Two of these pins go into each hand-squeezed mortar gun, so 100,000 are needed a year. Each crosses an aluminium fork that is 23 mm wide over two 4.7 mm cheeks, with a 6 mm hole in the near cheek and a 5 mm hole in the far one, and stays there for good. Between the cheeks, either a 12.4 mm wide aluminium boss with a 6 mm hole turns on it, or a 12 mm wide steel tail of 52 HRC slides against it under up to 2,500 N, in wet and gritty dirt, and the cheeks must not be pinched on the boss.

One shape has to serve as a bearing and as a permanent fastening, so I make it a shouldered rivet. It is cold headed in 16MnCr5, case hardened where it bears and zinc plated. The tail stays soft so that it can be spread.

- The body is 5.8 mm thick, 0.2 mm under its hole. With supports at the middle of the cheeks, 18.3 mm apart, 2,500 N spread over 12 mm bends it to about 400 MPa, which the steel can carry.
- The shoulder ends 0.1 mm short of the far cheek. When the tail is spread, the cheek can close by only that much, so the boss stays free.
- The tail is 4.8 mm thick and is set to a 7.4 mm head. In double shear it carries 1,250 / 18.1 = 69 MPa.
- The formed head is 8.4 mm across and only 1.7 mm high, so it hardly stands out beside the hand.

The part in OpenSCAD (millimetres):

```openscad
// Rivet, drawn as set. It is made and put in with a straight 4.8 mm tail, about 8 mm long from the shoulder.

$fn = 96;

FORK_W = 23;
GAP_W = 13.6;
RIVET_HOLE = 6;
TAIL_HOLE = 5;
RIVET_PLAY = 0.2;
HEAD_D = 8.4;
HEAD_H = 1.7;
RIVET_SHOULDER = 0.1 - (FORK_W + GAP_W) / 2;
TAIL_R = (TAIL_HOLE - RIVET_PLAY) / 2;

// A solid of revolution about Z through [radius, z].
module turned(profile) {
    rotate_extrude() polygon(profile);
}

// A shoulder rivet: the body passes the near cheek, the thin tail the far one.
function rivet_profile(end) =
    let (head = HEAD_D / 2, body = (RIVET_HOLE - RIVET_PLAY) / 2)
    concat([
        [0, HEAD_H],
        [0.8, HEAD_H],
        [head, 0.7],
        [head, 0],
        [body, 0],
        [body, RIVET_SHOULDER + 0.3],
        [TAIL_R, RIVET_SHOULDER]
    ], end);

turned(rivet_profile([
    [TAIL_R, -FORK_W],
    [TAIL_R + 1.3, -FORK_W],
    [TAIL_R + 0.9, -FORK_W - 1.3],
    [0, -FORK_W - 1.3]
]));
```
